In a ball slide for a server rack, one row of 3 mm balls runs on each side between the fixed and the middle rail. Something must keep the balls spaced, and near the ends of the overlap, where the overhanging server loads them.

- 14 balls a row.
- At full stroke the two rails overlap by 369 mm. The row rolls half as far as the moving rail, and must lie within the overlap then.
- Between the raceways the gap narrows to about 1.1 mm, 2.3 mm above and below the balls' centres.
- No load but the drag of the balls; greased, indoor use.
- The rails enclose the row once fitted, so it needn't hold the balls by itself.
- Two a rail, 200,000 a year.

Since the rails shut the balls in, a flat strip with plain holes will do. I stamp it from 0.4 mm DC01, pierced first and then blanked, and zinc plate it. In the 1.1 mm gap that leaves about 0.35 mm on each side.

The length is 366 mm, almost all of the 369 mm overlap, because the moment of the server is shared over the distance between the end balls. These stand 4 mm from the ends, so 358 mm apart. Seven balls sit at each end at a pitch of 12 mm, and the middle stays empty, as balls there would carry little.

The holes are 3.1 mm, so the balls turn freely. A height of 4.6 mm leaves webs of 0.75 mm beside them, nearly twice the thickness, which pierces cleanly. Corners are rounded to 1 mm so that they don't dig in.

The part in CadQuery (millimetres):

```python
"""Ball strip."""

import cadquery as cq

BALL_PITCH, BALL_GROUP, BALL_END = 12, 7, 4
STRIP_L = 366
STRIP_H = 4.6
STRIP_T = 0.4
STRIP_R = 1
STRIP_POCKET = 3.1


def ball_ys(length):
    """Balls stand in a group at each end of a cage, where the moment loads them."""
    group = [BALL_END + i * BALL_PITCH for i in range(BALL_GROUP)]
    return group + [length - y for y in reversed(group)]


strip = (
    cq.Workplane("YZ")
    .center(STRIP_L / 2, 0)
    .rect(STRIP_L, STRIP_H)
    .extrude(STRIP_T / 2, both=True)
    .edges("|X")
    .fillet(STRIP_R)
)

pockets = (
    cq.Workplane("YZ")
    .pushPoints([(y, 0) for y in ball_ys(STRIP_L)])
    .circle(STRIP_POCKET / 2)
    .extrude(STRIP_T, both=True)
)

result = strip.cut(pockets)
```
